A small servo needs a cover that closes its underside and clamps its lead. All depths are below the seam with the case above, which is 23.4 x 11.5 mm there and must pass a 24 x 12 mm opening; x runs from the case's middle. The case's 0.8 mm walls are rebated inside, 0.45 mm deep and 0.75 mm high, to take lips on the cover: from x = -2.65 to 8.65 at both sides, and over the middle 5.7 mm of the -x end. A 10 mm motor at x = -5.4, with a 0.6 mm chamfer round its end, reaches 4.6 deep. A circuit board, 9.2 mm wide, lies from x = 0.1 to 10 with its underside at 3.5, its two corners at the +x end cut back to a radius of 1.55 mm about the screws, held by its pins but in need of a rest when pressed. Four 1.2 mm screws at x = ±10.3, y = ±4.35 have 2.2 mm heads, 0.55 mm high, that bear at 4.9 and may not stand proud. Three 1.1 mm cores leave side by side at the +x end under a tongue, 4.5 mm wide, that reaches 0.4 down. The servo works in dust, and 50,000 covers are needed a year.

The motor's end sets the depth: 4.6 mm, 0.1 mm of play and a 0.8 mm floor make 5.5 mm. Moulded nylon with glass fits the volume, and draft frees the part from the mould: one degree on most walls, and 0.55 in the screw holes, the lead's channel and notch and on the inner face of the lead's end wall.

The corners are recessed 0.6 mm, so the 0.55 mm screw heads stay inside the base. Inside, a boss carries each head's load up to the seam, and the floor steps up round it to keep 0.8 mm of plastic beside the recess. At the output end, the raised corners are also ledges for the board. Two more ledges stand at its other end, all 0.1 mm below it, so that the cover can't force the board upward.

The motor's pocket thins the side walls to about 0.6 mm. A notch in the end wall leaves 0.9 mm under the tongue for the 1.1 mm cores, which grips them. Outside, a channel about 0.5 mm deep lets the lead lie partly sunk in the wall. Lips on the seam locate the cover and slow dust.

CAD program (build123d, mm):

```python
"""Bottom cover. Its underside is z = 0 and the seam is z = 5.5, so a depth below the seam is 5.5 - z."""

import math
from build123d import *

LENGTH, WIDTH, CORNER = 23.4, 11.5, 1.0
DRAFT, COVER_DRAFT = 0.55, 1.0  # for the moulds
LOWER_SEAM = 5.5
UPPER_SEAM = 16.0
RECESS_H, RECESS_R = 0.6, 1.2
CHANNEL_W, CHANNEL_DEPTH, TONGUE_H = 4.6, 0.6, 0.4
OUTPUT_X = 5.8
CENTRES, MOTOR_CENTRES = 5.8, 5.4
PIN_X = OUTPUT_X - CENTRES
MOTOR_X = PIN_X - MOTOR_CENTRES
WALL = 0.8
INSIDE_R = 0.25
LIP_T = 0.4
LIP_H = 0.6
SIDE_LIP, SHORT_LIP, END_LIP = 17.0, 11.0, 5.4
SCREW_X, SCREW_Y, BOSS_R = 10.3, 4.35, 1.35
CLEAR_D = 1.3
RIB_PLAY = 0.05
LEDGE_X, LEDGE_L, LEDGE_W, SEATING_PLAY = 0.8, 1.2, 0.8, 0.1
MOTOR_D = 10.0
CAP_CHAMFER = 0.6
BOARD_Z = 2.0
NIP = 0.9  # between tongue and notch, where the case grips the lead
LEAD_Z = LOWER_SEAM - TONGUE_H - NIP / 2
CORNERS = [(sx, sy) for sx in (-1, 1) for sy in (-1, 1)]
SCREWS = [(sx * SCREW_X, sy * SCREW_Y) for sx, sy in CORNERS]


def lean(height, angle=DRAFT):
    return height * math.tan(math.radians(angle))


def level(z):
    return Plane.XY.offset(z)


def edges_at(builder, z):
    return builder.edges().filter_by_position(Axis.Z, z - 0.001, z + 0.001)


def drafted(sketch, wide_z, narrow_z, angle=DRAFT):
    """The sketch at wide_z, extruded up or down to narrow_z with draft."""
    way = math.copysign(1, narrow_z - wide_z)
    with BuildPart(mode=Mode.PRIVATE) as prisms:
        for face in (level(wide_z) * sketch).faces():
            with BuildPart() as prism:
                extrude(face, abs(narrow_z - wide_z), dir=(0, 0, way))
                draft([side for side in prism.faces() if abs(side.normal_at().Z) < 0.5], Plane((0, 0, wide_z), z_dir=(0, 0, way)), angle)
    return prisms.part


def discs(d, *centres):
    with BuildSketch(mode=Mode.PRIVATE) as sketch:
        with Locations(*centres):
            Circle(d / 2)
    return sketch.sketch


def pads(length, width, *centres, r=0.0):
    with BuildSketch(mode=Mode.PRIVATE) as sketch:
        with Locations(*centres):
            RectangleRounded(length, width, r) if r else Rectangle(length, width)
    return sketch.sketch


def plan(inset=0.0):
    """The case's outline."""
    return pads(LENGTH - 2 * inset, WIDTH - 2 * inset, (0, 0), r=max(CORNER - inset, 0.4))


def corner_blocks(r):
    """Four blocks that fill the corners, each rounded to r about its screw."""
    size = 5.0
    return pads(size, size, *[(sx * (SCREW_X - r + size / 2), sy * (SCREW_Y - r + size / 2)) for sx, sy in CORNERS], r=r)


def room(inset, mouth, floor, angle=DRAFT):
    """The room inside the walls and between the screw bosses, drafted from its mouth to its floor."""
    with BuildPart(mode=Mode.PRIVATE) as space:
        add(drafted(pads(LENGTH - 2 * inset, WIDTH - 2 * inset, (0, 0)), mouth, floor, angle))
        add(drafted(corner_blocks(BOSS_R + lean(abs(floor - mouth), angle)), floor, mouth, angle), mode=Mode.SUBTRACT)
        upright = [edge for edge in space.edges() if edge.bounding_box().size.Z > 0.1]
        in_corners = [edge for edge in upright if abs(edge.center().X) > SCREW_X + 0.1 or abs(edge.center().Y) > SCREW_Y + 0.1]
        fillet([*in_corners, *edges_at(space, floor)], INSIDE_R)
    return space.part


def lips(z, inset, play=0.0):
    """The half lap of a seam: lips along the sides and ends, or with play the rebates that take them. The lower seam's leave room for the motor and the lead."""
    length, width = (size - 2 * (inset + WALL - LIP_T - play) for size in (LENGTH, WIDTH))
    side, end = (SIDE_LIP, length) if z == UPPER_SEAM else (SHORT_LIP, length / 2)
    outlines = pads(side + 6 * play, width, ((SIDE_LIP - side) / 2, 0)), pads(end, END_LIP + 6 * play, ((end - length) / 2, 0))
    return [drafted(sketch, z, z + LIP_H + 3 * play, 5) for sketch in outlines]


def motor_pocket(floor, angle=DRAFT):
    """The motor's room, which scallops the side walls, from the lower seam up or down to its floor."""
    return drafted(discs(MOTOR_D + 2 * RIB_PLAY + 2 * lean(abs(floor - LOWER_SEAM), angle), (MOTOR_X, 0)), LOWER_SEAM, floor, angle)


back, ledge_top = LENGTH / 2 - CHANNEL_DEPTH, BOARD_Z - SEATING_PLAY
with BuildPart() as pocket:
    add(motor_pocket(WALL, COVER_DRAFT))
    chamfer(edges_at(pocket, WALL), CAP_CHAMFER)
with BuildPart() as inside:
    add(room(WALL - lean(LIP_H, COVER_DRAFT), LOWER_SEAM + LIP_H, WALL, COVER_DRAFT))
    add(drafted(pads(LENGTH, 2 * WIDTH, (back - WALL + LENGTH / 2, 0)), WALL, LOWER_SEAM + LIP_H), mode=Mode.SUBTRACT)
    add(drafted(corner_blocks(RECESS_R + WALL), WALL, ledge_top, COVER_DRAFT), mode=Mode.SUBTRACT)
    add(drafted(pads(LEDGE_L, 2 * LEDGE_W, *[(LEDGE_X, side * (WIDTH / 2 - WALL)) for side in (-1, 1)]), WALL, ledge_top, COVER_DRAFT), mode=Mode.SUBTRACT)
    add(pocket.part)
with BuildPart() as cover:
    add(drafted(plan(), LOWER_SEAM, 0, COVER_DRAFT))
    # Seam lips, room, and ledges under the board's four corners
    add(lips(LOWER_SEAM, 0))
    add(inside.part, mode=Mode.SUBTRACT)
    # Recesses for the screw heads, and the lead's channel and notch
    add(drafted(corner_blocks(RECESS_R), 0, RECESS_H, 3), mode=Mode.SUBTRACT)
    add(drafted(pads(4 * CHANNEL_DEPTH, CHANNEL_W, (back + 2 * CHANNEL_DEPTH, 0)), 0, LOWER_SEAM), mode=Mode.SUBTRACT)
    add(drafted(pads(4 * WALL, CHANNEL_W + 0.2, (back, 0)), LOWER_SEAM, LEAD_Z - NIP / 2), mode=Mode.SUBTRACT)
    add(drafted(discs(CLEAR_D + 2 * lean(LOWER_SEAM - RECESS_H), *SCREWS), LOWER_SEAM, RECESS_H), mode=Mode.SUBTRACT)

result = cover.part
```
